- Pivot on which one folding propeller blade of a drone swings.
- The blade's root is filled nylon, 8 mm thick, with a 10 mm bore.
- A 1 mm friction washer of acetal, 25 mm across, lies on each side of it. The stack sits between a yoke and a thin cap, which are 10 mm apart.
- An M5 screw with a nylon locking patch passes through the cap and threads into the yoke, on the pivot's axis.
- Flying, the blade pulls outward: 70 g, centred about 159 mm from the shaft, at 4,400 rpm, so 2.4 kN.
- At rest, the blade must just hold its own position, and have no slack up or down.
- Rain and wash water; eight per aircraft, 480 a year.

Directly on an M5 screw, the nylon would carry 2,400 N / (5 × 8 mm) = 60 MPa. A bush that fills the 10 mm bore halves that to 30 MPa, and gives the blade a smooth surface to turn on. It is turned from stainless 303, which doesn't rust in the wash.

The outside is 9.95 mm, free to turn in the blade. The bore is 5.1 mm, close on the screw, so the pull passes from bush to screw without a knock.

The length matters most. Root and washers fill the 10 mm gap, and the bush is 9.9 mm long. Tightening the screw therefore draws the thin cap onto the washers before the bush can stop it. That nip removes the slack and gives the friction. It must stay light. With the pivot held level, the blade's weight, centred 131 mm from it, turns it with 0.69 N × 131 mm = 90 N mm. At a friction of 0.2 on two faces, 9 mm from the axis, 90 / (2 × 0.2 × 9) = 25 N holds that. Tightening until the bush stops the cap would squeeze the plastic stack by 0.1 mm, or 1%: at 3 GPa that is 30 MPa over the washers' 410 mm², about 12 kN, which would clamp the blade fast. So the screw is turned only until the blade just holds its own weight, and its locking patch keeps it there. Chamfers of 0.3 mm ease it into the blade.

The model, in CadQuery:

```python
"""Blade bush."""

import cadquery as cq

BLADE_ROOT = 8
BLADE_WASHER = 1
BLADE_BUSH_D = 10
PIVOT_HOLE, BLADE_NIP = 5.1, 0.1  # the bush is that much short: the pivot screw nips root and washers, and is locked where the blade just holds its weight
YOKE_GAP = BLADE_ROOT + 2 * BLADE_WASHER


def sleeve(outside, bore, length, edge=0.3):
    return (
        cq.Workplane("XY")
        .circle(outside / 2)
        .circle(bore / 2)
        .extrude(length)
        .faces("|Z")
        .edges()
        .chamfer(edge)
    )


result = sleeve(BLADE_BUSH_D - 0.05, PIVOT_HOLE, YOKE_GAP - BLADE_NIP)
```
